- Gives an inductive home switch something to see at the top of a vertical lift.
- The switch is an M8 non-flush type that looks straight down, with a 6 mm range on mild steel. Its assured range is 0.81 of that, over a steel target at least 18 mm square and 1 mm thick.
- Datum: top edge of the moving aluminium plate, 10 mm thick. A 4 mm reamed hole, 5.5 mm deep, lies at mid-thickness on the switch's axis.
- At the top of travel the switch's face is 6.5 mm above this edge. At least 4 mm of gap must remain, as the stop gives a little.
- A second plate lies against the front, its top level with the datum; nothing may rub on it.
- Nearest part beside it: a carriage corner 13 mm from the axis.
- It must stay put through years of starts and stops, in dry indoor air.
- Quantity: 300 a year.

The switch is sure to see steel at 0.81 x 6 = 4.86 mm, and 4 mm must stay free. The target's face therefore has to stand between 1.64 and 2.5 mm above the edge. It stands 2 mm up, which leaves a gap of 4.5 mm.

A round disc can be turned in one piece with its stem. At 22 mm across it has 380 mm² against the 324 mm² of an 18 mm square, and it clears the carriage corner by about 2 mm. It is 1.5 mm thick.

The plate is only 10 mm thick, so the disc can't be let into it. It stands on a stem 4.03 mm wide and 5 mm long, pressed into the 4 mm hole. The hole is deeper than the stem, so an 8 mm collar decides the height. That collar, 0.5 mm high, also keeps the overhanging disc off the front plate.

Mild steel S235 gives the switch its full range, and blackening with oil is enough indoors.

The model, in CadQuery:

```python
"""Switch target. The steel face that the lift's home switch sees. It is pressed into the moving plate up to its collar, which keeps the disc clear of the second plate in front. Origin: under the collar."""

import cadquery as cq

LEAD_IN = 0.5
TIGHT = 0.03  # a press fit that is shaken
TARGET_D, TARGET_T = 22, 1.5
TARGET_STEM_D = 4
TARGET_STEM_L = 5
TARGET_COLLAR_D = 8
TARGET_COLLAR_H = 0.5

stem = (
    cq.Workplane("XY")
    .circle((TARGET_STEM_D + TIGHT) / 2)
    .extrude(-TARGET_STEM_L)
    .faces("<Z")
    .edges()
    .chamfer(LEAD_IN)
)
collar = cq.Workplane("XY").circle(TARGET_COLLAR_D / 2).extrude(TARGET_COLLAR_H)
target = (
    cq.Workplane("XY", origin=(0, 0, TARGET_COLLAR_H))
    .circle(TARGET_D / 2)
    .extrude(TARGET_T)
    .edges("%CIRCLE")
    .chamfer(0.2)
    .union(collar)
    .union(stem)
)

result = target
```
